This part shields the electronics and hoses on the back of a small wall climbing robot. People must be able to see red lamps through it, and it will be knocked when the robot is handled.

From the body's centre, x to the rear:
- It sits on eight posts with M3 threads at x = ±38 and ±92, y = ±45, all at one height.
- Hoses run along the body beneath it. The outermost, the pump's, lies 68 mm to the left of the centre line and hangs from two clips on this part's edge.
- A stop button with a 24 mm cap rises at (−158, 0) and must stay free to a hand.
- At the rear, a pump stands up through this level at x 99 to 155, y −45 to −13. A switch at x 88 to 104, y 9 to 31, and a fuse board behind it, to y ±33, must stay in reach.

The arms that hold the hip bearings end at x = ±148. Two a year, indoors.

Polycarbonate takes a knock without cracking, and in a smoke tint it still shows the lamps. All posts are level, so a flat routed sheet is enough and no forming tool is needed. A laser would char the edges of polycarbonate and give off harmful fumes; a 3 mm cutter makes the outline and the holes. At 1 mm thick it weighs about 50 g, and stock edge clips for the hose fit it.

At 330 × 152 mm it reaches past the hip bearings at both ends and 8 mm beyond the outermost hose's centre. Two overlapping bays open the rear edge. One, 76 mm wide from x = 80, frees the switch and the fuse board. The other starts at x = 97 and reaches y = −47, 2 mm clear of the pump.

A 30 mm wide notch with a round end leaves 3 mm round the button's cap and opens to the front. Inner corners of the bays have 4 mm radii so that a knock does not start a tear there. The eight screw holes are 3.4 mm.

The model, in CadQuery:

```python
"""Cover."""

import cadquery as cq

M3_CLEAR = 3.4
STOP_X = -158
COVER_POSTS = [(x, y) for x in (-92, -38, 38, 92) for y in (-45, 45)]
CORNER = 4
COVER_L, COVER_W, COVER_T, COVER_CORNER = 330, 152, 1, 8
COVER_BAYS = [(80, COVER_L, -38, 38), (97, COVER_L, -47, 0)]  # pump, switch and power board stand in the open
COVER_NOTCH_D = 30  # round the stop button


def patches(*rectangles):
    """Rectangles given by x from, x to, y from and y to."""
    plan = cq.Workplane("XY")
    for x0, x1, y0, y1 in rectangles:
        plan = plan.union(
            cq.Workplane("XY").center((x0 + x1) / 2, (y0 + y1) / 2).rect(x1 - x0, y1 - y0).extrude(COVER_T)
        )
    return plan


bay_corners = cq.selectors.BoxSelector(
    (0, -COVER_W / 2 + 2 * COVER_CORNER, 0),
    (COVER_L, COVER_W / 2 - 2 * COVER_CORNER, COVER_T),
)
notch_corners = cq.selectors.BoxSelector(
    (-COVER_L / 2 - 1, -COVER_NOTCH_D, 0),
    (-COVER_L / 2 + 1, COVER_NOTCH_D, COVER_T),
)
notch = (
    cq.Workplane("XY")
    .center(STOP_X - COVER_NOTCH_D / 2, 0)
    .slot2D(2 * COVER_NOTCH_D, COVER_NOTCH_D)
    .extrude(COVER_T)
)

cover = (
    cq.Workplane("XY")
    .rect(COVER_L, COVER_W)
    .extrude(COVER_T)
    .edges("|Z")
    .fillet(COVER_CORNER)
    .cut(patches(*COVER_BAYS))
    .edges("|Z")
    .edges(bay_corners)
    .fillet(CORNER)
    .cut(notch)
    .edges("|Z")
    .edges(notch_corners)
    .fillet(CORNER)
    .faces(">Z")
    .workplane(origin=(0, 0, 0))
    .pushPoints(COVER_POSTS)
    .hole(M3_CLEAR)
)

result = cover
```
